A pool robot's lift-out debris container sits on two suction throats. This part seals one of them, so that the pump draws water through the throat and not from inside the hull.

- The throat's opening is 174 x 13 mm with 3 mm corners, in a flat plastic land. The land reaches 5.2 mm beyond the opening at the ends, 4.2 mm on one long side and 7.9 mm on the other. The seal may overhang the 4.2 mm side by up to 2 mm.
- The container has a bead 1.8 mm wide that runs round the opening, its centre line 2 mm outside the edge. Set down, the bead stops 3.5 mm above the land; mouldings may shift this by 1 mm either way. The container's floor is 5.5 mm above the land.
- Suction is up to 5 kPa, in chlorinated water.
- The owner closes the container by hand, so one seal may push back with 20 N at most.
- 60,000 a year.

The seal has to follow 1 mm of scatter and still close with a light push, which calls for soft closed-cell sponge and not solid rubber.

I take sponge 5 mm thick. The bead sinks in by 1.5 mm, so at the worst scatter 0.5 mm of squeeze is left. At about 10 kPa under a bead some 390 mm long and 1.8 mm wide, the push is only 390 x 1.8 x 0.01 = 7 N. At the nominal height the container's floor stays 0.5 mm clear of the sponge, so the bead alone presses. With the container 1 mm lower the floor touches too, and I estimate 16 N in all, still under the limit.

The ring is 5 mm wide all round, 184 x 23 mm outside. That puts sponge on both sides of the bead, and leaves an overhang of less than 1 mm on the narrow side of the land. The hole matches the throat, so nothing stands in the flow.

A flat ring like this is cut from self-adhesive sheet with a steel-rule die, and the adhesive holds it to the throat.

CAD program (CadQuery, mm):

```python
"""Throat gasket. Its underside lies on the land at z = 0; x = y = 0 is the robot's centre, 118 mm from the middle of the opening."""

import cadquery as cq

SPONGE_T = 5
INLET_X = 87
INLET_Y = (111.5, 124.5)
THROAT_GASKET_LAND = 5


def throat_gasket_plan(out):
    """The opening grown by out, with rounded corners, SPONGE_T thick."""
    return (
        cq.Workplane("XY", origin=(0, sum(INLET_Y) / 2, 0))
        .rect(2 * (INLET_X + out), INLET_Y[1] - INLET_Y[0] + 2 * out)
        .extrude(SPONGE_T)
        .edges("|Z")
        .fillet(3 + out / 4)
    )


result = throat_gasket_plan(THROAT_GASKET_LAND).cut(throat_gasket_plan(0))
```
